Each capacitor can in an outdoor electrical box stands on a foot of its own, which also earths the can to the floor. The can weighs 0.25 kg, is 51.6 mm across (54 mm at its lid seam) and has an M12 stud 16 mm long under its base, tightened to 10 N m with an 18 mm nut. From the floor's upper face under the can's axis: two M5 studs rise 10.5 mm, at 26 mm to each side and 22 mm forward. The front wall is 31.5 mm forward, and the next cans stand 70 mm to either side. The can's base may be up to 30 mm above the floor. Can and foot must come out together, upward, by undoing nuts from above. With three in each box, that makes 6,000 a year.

The stud and its nut hang below the can, so the foot is a small bridge. Its top is 22.5 mm above the floor, which leaves 6.5 mm under the stud's end. The legs are 29.5 mm apart inside, enough for a socket on the 18 mm nut.

Flanges turn outward to 33.5 mm each side, so neighbouring feet clear each other by 3 mm. The floor studs come up through them in front of the can. There a nut with an 11.8 mm flange clears the lid seam by about 1 mm, and a socket reaches it straight from above. The holes are 6.6 mm, so the foot drops over both studs easily.

I stamp it from 1.5 mm galvanised strip with one bend radius: 6,000 a year of a simple four-bend part suits a progressive tool. The zinc stays unpainted, so the can is earthed through the metal.

The model, in CadQuery:

```python
"""Cell foot."""

import cadquery as cq

T, BEND_R = 1.5, 1.5
SCREW_HOLE = 6.6
CLEAR = {3: 3.2, 4: 4.5, 5: 5.5, 12: 13}
STAND_H, STAND_SPAN, STAND_TIP, STAND_ENDS = 22.5, 15.5, 33.5, (-29.5, 22)
STAND_STUDS = [(-26, -22), (26, -22)]


def symmetric(*half):
    return [(-u, v) for u, v in reversed(half)] + list(half)


M = T / 2
STAND_TOP = symmetric((STAND_SPAN + M, STAND_H), (STAND_SPAN + M, T), (STAND_TIP, T))
STAND_UNDER = symmetric((STAND_SPAN - M, STAND_H - T), (STAND_SPAN - M, 0), (STAND_TIP, 0))


def bends(*heights):
    """Filter for the bend edges at the given heights, leaving out the tips of the feet."""
    def at_bend(edge):
        c = edge.Center()
        return abs(c.x) < STAND_SPAN + T and any(abs(c.z - h) < 0.01 for h in heights)

    return at_bend


foot = (
    cq.Workplane("XZ", origin=(0, STAND_ENDS[1], 0))
    .polyline(STAND_TOP + STAND_UNDER[::-1])
    .close()
    .extrude(STAND_ENDS[1] - STAND_ENDS[0])
)
foot = foot.edges("|Y").filter(bends(T, STAND_H - T)).fillet(BEND_R)
foot = foot.edges("|Y").filter(bends(0, STAND_H)).fillet(BEND_R + T)

foot = foot.cut(cq.Workplane("XY").circle(CLEAR[12] / 2).extrude(STAND_H))
foot = foot.cut(cq.Workplane("XY").pushPoints(STAND_STUDS).circle(SCREW_HOLE / 2).extrude(STAND_H))

result = foot
```
